Background: the supply wires of a small quadcopter meet in soldered splices, each in a heat-shrink sleeve, which lie on an aluminium deck. Each needs a seat that holds it down and protects it.

- Splice: 11 mm long, 0.4 g. Its fork end, where three wires enter, is 5.4 mm wide for the first 3 mm. It then tapers to a stem 3.6 mm wide.
- Deck: 2 mm slots in parallel rows at 6 mm pitch, with bare, conductive edges. A splice may lie over a slot, roughly along it.
- A strap 1 mm thick passes under the wires between the splices. The sleeve wall adds 0.25 mm below the wire.
- Wires tug at the fork when the battery is plugged in.
- Four per craft, 200 a year, stuck on by hand.

The seat has to insulate, stick to both faces and fix the height of the wires. Foam tape 1 mm thick does all three: with the sleeve's 0.25 mm, the wires leave 1.25 mm above the deck and the strap passes under them.

The shape follows the splice. A strip 4 mm wide runs its full 11 mm, just wider than the stem. At the fork it grows into a 7 mm square centred on the mouth, so 3.5 mm of foam also lies under the wires as they come out, where the tugging is.

The 7 mm width also deals with the slots. At 6 mm pitch, a square lying along them always has at least 4 mm of solid deck under its width. Corners are rounded to 0.6 mm against peeling, and the pads are cut by laser from the roll, without a die.

CAD program (CadQuery, mm):

```python
"""Splice pad."""

import cadquery as cq

TAPE_T = 1
SPLICE_LAP = 5
SPLICE_GRIP = 3
SPLICE_L = SPLICE_LAP + 2 * SPLICE_GRIP
SPLICE_PAD_W, SPLICE_PAD_HEAD, SPLICE_PAD_R = 4, 7, 0.6  # foam tape holds each splice to the deck, and off the bare edges of its slots

pad = (
    cq.Workplane("XY")
    .box(SPLICE_L, SPLICE_PAD_W, TAPE_T, centered=(False, True, False))
    .union(
        cq.Workplane("XY").box(SPLICE_PAD_HEAD, SPLICE_PAD_HEAD, TAPE_T, centered=(True, True, False))
    )  # under the fork, wide enough to bridge a slot
    .edges("|Z")
    .fillet(SPLICE_PAD_R)
)

result = pad
```
